- Holds mixed crockery in an ultrasonic bath and is lifted out by hand, wet.
- Datum: the basket's underside, at its centre.
- It lies on two rails along the bath's long walls. The walls are 585 mm apart, each rail reaches 32 mm inward, and the rail tops are level.
- Across the other direction there is 208 mm of room each side of the centre, handles included.
- The water surface is 205 mm above the datum.
- Two handles of 6 mm rod attach to the sides that cross from rail to rail. Their straight tails lie 19 mm up, from 130 to 174 mm either side of the middle.
- Load: 120 N of ware. Empty basket with handles: under 5 kg.
- Sound comes from below and must reach the ware; water must run off quickly.
- 60 °C, detergent. 2,000 a year, two per bath.

Sound and water both have to pass the bottom, yet the sheet must span from rail to rail with 120 N on it. A folded pan in 1.2 mm stainless 304 does this: its 110 mm walls act as the beams, and the floor can be well perforated. It weighs about 3.3 kg.

The pan is 570 mm long, which leaves 7.5 mm at each bath wall and puts 24.5 mm of floor on each rail. Its 380 mm width leaves room for the handle rods.

The floor has 187 round holes of 20 mm at 32 mm pitch, about 27% open, with 12 mm webs. Two more rows pierce each short wall. The long walls stay plain, as a clean land for welding the handles and as the unbroken beams.

So many equal holes suit a turret punch with one tool. The walls are then folded up, with open corners that drain. Electropolishing after the handles are welded takes off fine burrs, but only some hundredths of a millimetre of metal, so it leaves a sharp edge sharp.

The walls end in 1.2 mm edges with eight corners, just where wet hands reach in for the ware. Raw edges and square corners could cut there, even after electropolishing. So the corners are rounded to 5 mm in the blank, and a note on the drawing has all the blank's edges, those of the holes too, deburred and broken by about 0.3 mm on both faces ahead of folding.

CAD program (CadQuery, mm):

```python
"""Basket."""

import cadquery as cq

FRAME_T = 1.2
BASKET = (380, 570, 110)
BASKET_HOLE = 20
BASKET_PITCH = 32
CORNER_R = 5  # wet hands reach in over the walls; all edges of the blank are also broken by 0.3 before folding, which is not drawn


def channel(plane, width, height, t, length):
    """U section, open upward."""
    return (
        cq.Workplane(plane)
        .moveTo(-width / 2, height)
        .lineTo(-width / 2, 2 * t)
        .tangentArcPoint((2 * t, -2 * t))
        .lineTo(width / 2 - 2 * t, 0)
        .tangentArcPoint((2 * t, 2 * t))
        .lineTo(width / 2, height)
        .lineTo(width / 2 - t, height)
        .lineTo(width / 2 - t, 2 * t)
        .tangentArcPoint((-t, -t))
        .lineTo(-width / 2 + 2 * t, t)
        .tangentArcPoint((-t, t))
        .lineTo(-width / 2 + t, height)
        .close()
        .extrude(length / 2, both=True)
    )


def pan(x, y, height, t):
    """Floor with four walls and open corners; the walls' upper corners are rounded."""
    long_walls = channel("XZ", x, height, t, y - 4 * t).faces(">Z").edges("<Y or >Y").fillet(CORNER_R)
    short_walls = channel("YZ", y, height, t, x - 4 * t).faces(">Z").edges("<X or >X").fillet(CORNER_R)
    return long_walls.union(short_walls)


x, y, height = BASKET
nx, ny = x // BASKET_PITCH, y // BASKET_PITCH

floor_holes = (
    cq.Workplane("XY")
    .rarray(BASKET_PITCH, BASKET_PITCH, nx, ny)
    .circle(BASKET_HOLE / 2)
    .extrude(FRAME_T)
)
wall_holes = (
    cq.Workplane("XZ", origin=(0, 0, height / 2))
    .rarray(BASKET_PITCH, BASKET_PITCH, nx, 2)
    .circle(BASKET_HOLE / 2)
    .extrude(y, both=True)
)

result = pan(x, y, height, FRAME_T).cut(floor_holes).cut(wall_holes)
```
